- Job: one of four uprights that carry a patrol robot's camera mast above its frame.
- Datum: the top face of two steel cross beams, 38.1 mm wide and 100 mm apart between centres.
- Above: a steel plate, 190 mm square, with its underside 140 mm over the datum. The four uprights stand on a 100 × 100 mm square under it.
- Mast bolts come through the plate on lines 82 mm from its centre, and cables through a 70 mm hole in its middle. Keep clear of both.
- Load: a person pushes the mast with 250 N, square to the beams and 920 mm above the datum. Mast, head and payload weigh about 300 N.
- Place: inside the closed body, where condensation can form.
- Quantity: 240 a year.

The push sets the load. It tips the mast about the beams with 250 × 0.92 = 230 N m, which two pairs 100 mm apart take as 1,150 N per post, up or down. A 25.4 mm square tube with a 1.5 mm wall has about 138 mm², so that is 8 MPa. The sideways share, 62 N bending a post held at both ends, adds about 4 MPa. S235 has ample reserve, and it welds to the steel beams and plate.

The tube is narrower than the beam by 6.35 mm on each side, which leaves a ledge for fillet welds. Its outer face lies 62.7 mm from the centre, well inside the bolts at 82 mm, and the cable hole stays free.

Both ends are sawn square to a length of 140 mm. There are no holes. The post is powder coated together with the frame after welding.

The model, in CadQuery:

```python
"""Tower post. z is up; the origin is on the post's axis at half its length, 70 mm above the beams' top face."""

import cadquery as cq

TUBE = 25.4
TUBE_WALL = 1.5
TUBE_R = 3
SKIN = 1.9
DECK_Z = 707
FRAME_TOP = DECK_Z - SKIN
COVER_Z = 855
TOWER_T = 7.94


def square_tube(length, size=TUBE, wall=TUBE_WALL, radius=TUBE_R):
    """A sawn length along z, centred."""
    bore = size - 2 * wall
    outside = cq.Workplane("XY").box(size, size, length).edges("|Z").fillet(radius)
    inside = cq.Workplane("XY").box(bore, bore, length).edges("|Z").fillet(radius - wall)
    return outside.cut(inside)


LENGTH = {
    "Tower post": COVER_Z - SKIN - TOWER_T - FRAME_TOP,
}

post = square_tube(LENGTH["Tower post"])

result = post
```
